Your part joins hip and knee in the left leg of a 2 kg walking robot. Datum: the hip's pitch axis, which runs left to right, at its middle; leg hanging; mm.

The hip servo sits between your part's two bearings. Its case reaches 11 ahead of the axis, 32 behind it and 9.5 above and below; the leg swings 100° forward and 60° back round it. On the inner side, 24 from the middle, its horn drives the leg: 20 disc, 9.35 spigot, four 2 mm screws 8 from the axis. On the outer side, also at 24, is a fixed acetal bush with a 9.25 barrel and 1.9 free along it.

The knee servo hangs below in a saddle. The saddle's flat top is 64.5 under the axis and takes M2 bolts 10 either side of the middle, at 5.5 and 17.5 behind the axis. The shin's two cheeks, also 24 from the middle, turn close below your part on the knee's axis, 76 under the hip's and 16 behind it; their eyes there have a radius of up to 10.5.

Either servo can stall at 1.03 N m. The whole robot, 20 N, may stand on this leg, and it falls over regularly. Make 500 a year.

Two cheeks have to reach the hip's bearings with the servo between them, and something must join them without getting in its way. I use a channel in 1.5 mm aluminium 5052: a front web, 24 mm high with a window, and two cheeks folded back from it. The inner cheek has the horn's five holes, the outer one a single 9.5 mm hole that turns on the bush.

At the bottom each cheek has a tab folded inward onto the saddle, with two bolt holes. The tabs are bent first, then the cheeks.

The tabs are the most highly stressed place. A stalled knee pulls on the bolts with 1.03 N m / 12 mm = 86 N, 43 N a side. That acts 12.5 mm from the bend; over half the tab's width it gives about 155 MPa, under the sheet's yield of some 190. A hard fall may bend them, and then the thigh is replaced.

CAD program (build123d, mm):

```python
"""Left thigh."""

from math import asin, atan2, cos, radians, sin, tan
from build123d import *

T = 1.5
BEND = 2 * T                 # a square bend, from the outer face to where the flat begins
M2_CLEAR = 2.2
NOSE, TAIL, THICK = 11, 32, 19
OFFSET = (TAIL - NOSE) / 2
FORK = 24                    # half the room between a fork's cheeks
HORN_CIRCLE, CENTRE_HOLE, EYE, PIVOT_EYE = 8, 9.5, 10.5, 7
SADDLE_T = 2
SADDLE_BOLT_X, SADDLE_BOLT_Y = 10, 12
SEAT = THICK / 2 + SADDLE_T  # from a shaft to the back of its saddle
THIGH = 76
KNEE_BACK = 16
THIGH_FRONT, THIGH_WEB = -17, (-31, -55)
X, Y, Z = Vector(1, 0, 0), Vector(0, 1, 0), Vector(0, 0, 1)


def eye(x, y, r):
    """A round end about this centre; a negative radius is a hollow."""
    return x, y, 0, r


def outline(*marks):
    """A face from its corners, counter-clockwise: (x, y), (x, y, corner radius) or an eye."""
    marks = [(Vector(*m[:2]), *m[2:], 0, 0)[:3] for m in marks]
    runs = []
    for (a, _, ra), (b, _, rb) in zip(marks, marks[1:] + marks[:1]):
        angle = atan2((b - a).Y, (b - a).X) - asin((rb - ra) / (b - a).length)
        right = Vector(sin(angle), -cos(angle))
        runs.append([a + right * ra, b + right * rb, Vector(cos(angle), sin(angle))])
    edges = []
    for before, after, (_, corner, round_end) in zip(runs[-1:] + runs, runs, marks):
        if corner:
            setback = corner * tan(radians(before[2].get_angle(after[2])) / 2)
            before[1], after[0] = before[1] - before[2] * setback, after[0] + after[2] * setback
        if corner or round_end:
            edges.append(Edge.make_tangent_arc(before[1], before[2], after[0]))
    return Face(Wire(edges + [Edge.make_line(a, b) for a, b, _ in runs]))


def fold(start, end, first, second, t=T, r=None):
    """A bend about the line start-end; first and second point from that line to the two flats that it joins."""
    start, end, r = Vector(start), Vector(end), r or t
    section = Face(Wire.make_polygon([start + first * r, end + first * r, end + first * (r + t), start + first * (r + t)]))
    return Solid.revolve(section, first.get_angle(second), Axis(start, first.cross(second)))


def horn_points(turn=0):
    return [(HORN_CIRCLE * cos(radians(a + turn)), HORN_CIRCLE * sin(radians(a + turn))) for a in range(0, 360, 90)]


def horn_holes(at=(0, 0), turn=0):
    """Servo horn face: four M2 on a 16 circle round a clearance for the centre screw."""
    with BuildSketch() as holes:
        with Locations(at):
            Circle(CENTRE_HOLE / 2)
            with Locations(*horn_points(turn)):
                Circle(M2_CLEAR / 2)
    return holes.sketch


def round_holes(points, d=M2_CLEAR):
    with BuildSketch() as holes:
        with Locations(*points):
            Circle(d / 2)
    return holes.sketch


def joint_holes(r, at=(0, 0)):
    """A large eye is screwed to a horn; a small one runs on a pivot bush."""
    return horn_holes(at) if r == EYE else round_holes([at], CENTRE_HOLE)


def channel(front, top, bottom, window, inner_cheek, outer_cheek, half=FORK):
    """A front web with its window, folded back into two cheeks that face x."""
    with BuildPart() as part:
        with BuildSketch(Plane.XZ.offset(-front)):
            with Locations((0, (top + bottom) / 2)):
                Rectangle(2 * (half - T), top - bottom)
            add(window, mode=Mode.SUBTRACT)
        extrude(amount=-T)
        add([fold((s * (half - T), front + BEND, top), (s * (half - T), front + BEND, bottom), -Y, X * s) for s in (-1, 1)])
        for x, cheek in ((-half - T, inner_cheek), (half, outer_cheek)):
            with BuildSketch(Plane.YZ.offset(x)):
                add(cheek)
            extrude(amount=T)
    return part.part


KNEE_SADDLE_Y = KNEE_BACK - OFFSET
TAB_Y, TAB_IN, TAB_Z = (KNEE_SADDLE_Y - 3.5, KNEE_SADDLE_Y + 15), 6.5, SEAT - THIGH        # tabs on the knee's saddle


def thigh_cheek(r):
    edge, (top, bottom), root = THIGH_FRONT + BEND, THIGH_WEB, TAB_Z + BEND
    with BuildSketch() as cheek:
        add(outline((edge, top), (edge, bottom), (TAB_Y[0], bottom - 4, 2), (TAB_Y[0], root), (TAB_Y[1], root), (TAB_Y[1], -50, 12), eye(0, 0, r)))
        add(outline((-3, -15, 2), (-8.5, -34, 4), (-8.5, -51, 3), (14.5, -54, 3), (4, -15, 2)), mode=Mode.SUBTRACT)
        add(joint_holes(r), mode=Mode.SUBTRACT)
    return cheek.sketch


y0, y1 = TAB_Y
window = outline((-17.7, -36, 3), (-17.7, -49.5, 3), (17.7, -49.5, 3), (17.7, -36, 3))
with BuildPart() as part:
    add(channel(THIGH_FRONT, *THIGH_WEB, window, thigh_cheek(EYE), thigh_cheek(PIVOT_EYE)))
    add([fold((s * (FORK - T), y0, TAB_Z + BEND), (s * (FORK - T), y1, TAB_Z + BEND), X * s, -Z) for s in (-1, 1)])
    with BuildSketch(Plane.XY.offset(TAB_Z)):
        add(outline((FORK - T, y0), (FORK - T, y1), (TAB_IN, y1, 2), (TAB_IN, y0, 2)))
        add(round_holes([(SADDLE_BOLT_X, KNEE_SADDLE_Y + y) for y in (0, SADDLE_BOLT_Y)]), mode=Mode.SUBTRACT)
        mirror(about=Plane.YZ)
    extrude(amount=T)

result = part.part
```
